The spring drive of a draw-out circuit breaker, 300 kg at most, needs a right-hand wall that guards it, carries the front cover and earths what is bolted on; 400 a year. From the middle of the cover's front at rail level (x right, y rearward, z up), its outer face lies at x 372, from the cover's back at y 3 to the bulkhead's back at y 385 and from z 10, past the floor at z 31, to the roof's top at z 887. M8 bolts meet it for the cover (x 355, z 62/785), the wheel sill outside (y 70, 218, 366, z 136), the racking cheek inside (y 85/275, z 355/442) and a rub plate (y 305, z 391), an axle's 24 mm collar passes at y 75, z 38, and a 12 mm interlock shaft enters from outside at y 110, z 290.

Most of this wall is plain area, so its thickness decides its mass. In 3 mm S235 it weighs 0.43 × 0.877 × 0.003 × 7850 = 8.9 kg; 6 mm would double that, against a truck limit of 300 kg.

It is laser cut and folded once. The 55 mm flange along the front turns inward, takes the cover's two bolts and stiffens the one long edge that isn't welded. Along its other sides the wall is welded to bulkhead, roof and floor, and the whole is painted together. The bolt seats are masked, because paint under them would break the path to earth.

All M8 bolts get 9 mm holes. A slot 32 mm wide, open at the bottom, leaves 4 mm on each side of the axle's collar. The 13 mm hole at y 110 serves assembly: the interlock shaft is pushed in through it.

The part in FreeCAD (millimetres):

```python
"""Right side.

Here x = 0 is the wall's outer face, 372 right of the cover's middle; y starts at the cover's front and z at rail level.
"""

import FreeCAD as App
import Part
from FreeCAD import Vector
from math import cos, radians, sin

RIGHT = Vector(1, 0, 0)
REAR = Vector(0, 1, 0)
UP = Vector(0, 0, 1)
SIDES = (-1, 1)
THROUGH = (-1000, 1000)  # the span of a through cut
CLEAR = {3: 3.4, 4: 4.5, 5: 5.5, 6: 6.6, 8: 9, 10: 11, 12: 13.5, 16: 17.5}
COVER_T = 3
COVER_BOLTS = [(s * 355, z) for s in SIDES for z in (62, 785)]
SIDE_X, SIDE_T, SIDE_FLANGE, SIDE_BOTTOM, FRAME_TOP, FRAME_BACK = 372, 3, 55, 10, 887, 385
SILL_BOLTS = [(y, 136) for y in (70, 218, 366)]
WHEEL_D = 76
AXLES = [(y, WHEEL_D / 2) for y in (75, 675)]
AXLE_NOTCH_R = 16
CHEEK_BOLTS = [(y, z) for y in (85, 275) for z in (355, 442)]
RUB_PLATE = (305, 391)
LOCK = (110, 290)
LOCK_D = 12


def drill(axis, d, *places):
    """Through holes along x at (y, z) places, or along y at (x, z) places."""
    start, end = THROUGH
    holes = []
    for u, v in places:
        base = Vector(start, u, v) if axis == "x" else Vector(u, start, v)
        way = RIGHT if axis == "x" else REAR
        holes.append(Part.makeCylinder(d / 2, end - start, base, way))
    return holes


def folded_side():
    """The bent sheet; the inside radius is one thickness."""
    t, r = SIDE_T, 2 * SIDE_T
    z = SIDE_BOTTOM
    cx, cy = -r, COVER_T + r  # centre of the bend
    c, s = cos(radians(45)), sin(radians(45))

    p = [
        Vector(0, FRAME_BACK, z),
        Vector(0, cy, z),
        Vector(cx, COVER_T, z),
        Vector(-SIDE_FLANGE, COVER_T, z),
        Vector(-SIDE_FLANGE, COVER_T + t, z),
        Vector(cx, COVER_T + t, z),
        Vector(-t, cy, z),
        Vector(-t, FRAME_BACK, z),
    ]
    outer = Part.Arc(p[1], Vector(cx + r * c, cy - r * s, z), p[2])
    inner = Part.Arc(p[5], Vector(cx + (r - t) * c, cy - (r - t) * s, z), p[6])
    wire = Part.Wire([
        Part.LineSegment(p[0], p[1]).toShape(),
        outer.toShape(),
        Part.LineSegment(p[2], p[3]).toShape(),
        Part.LineSegment(p[3], p[4]).toShape(),
        Part.LineSegment(p[4], p[5]).toShape(),
        inner.toShape(),
        Part.LineSegment(p[6], p[7]).toShape(),
        Part.LineSegment(p[7], p[0]).toShape(),
    ])
    return Part.Face(wire).extrude(UP * (FRAME_TOP - SIDE_BOTTOM))


def axle_notch():
    """A round-topped notch, open at the bottom edge."""
    start, end = THROUGH
    y, z = AXLES[0]
    a = Vector(start, y - AXLE_NOTCH_R, 0)
    b = Vector(start, y - AXLE_NOTCH_R, z)
    top = Vector(start, y, z + AXLE_NOTCH_R)
    c = Vector(start, y + AXLE_NOTCH_R, z)
    d = Vector(start, y + AXLE_NOTCH_R, 0)
    wire = Part.Wire([
        Part.LineSegment(a, b).toShape(),
        Part.Arc(b, top, c).toShape(),
        Part.LineSegment(c, d).toShape(),
        Part.LineSegment(d, a).toShape(),
    ])
    return Part.Face(wire).extrude(RIGHT * (end - start))


cuts = drill("y", CLEAR[8], *[(x - SIDE_X, z) for x, z in COVER_BOLTS[2:]])
cuts += drill("x", CLEAR[8], *SILL_BOLTS, *CHEEK_BOLTS, RUB_PLATE)
cuts.append(axle_notch())
cuts += drill("x", LOCK_D + 1, LOCK)  # lets the interlock shaft in

part = folded_side()
for tool in cuts:
    part = part.cut(tool)

result = part
Part.show(result)
```
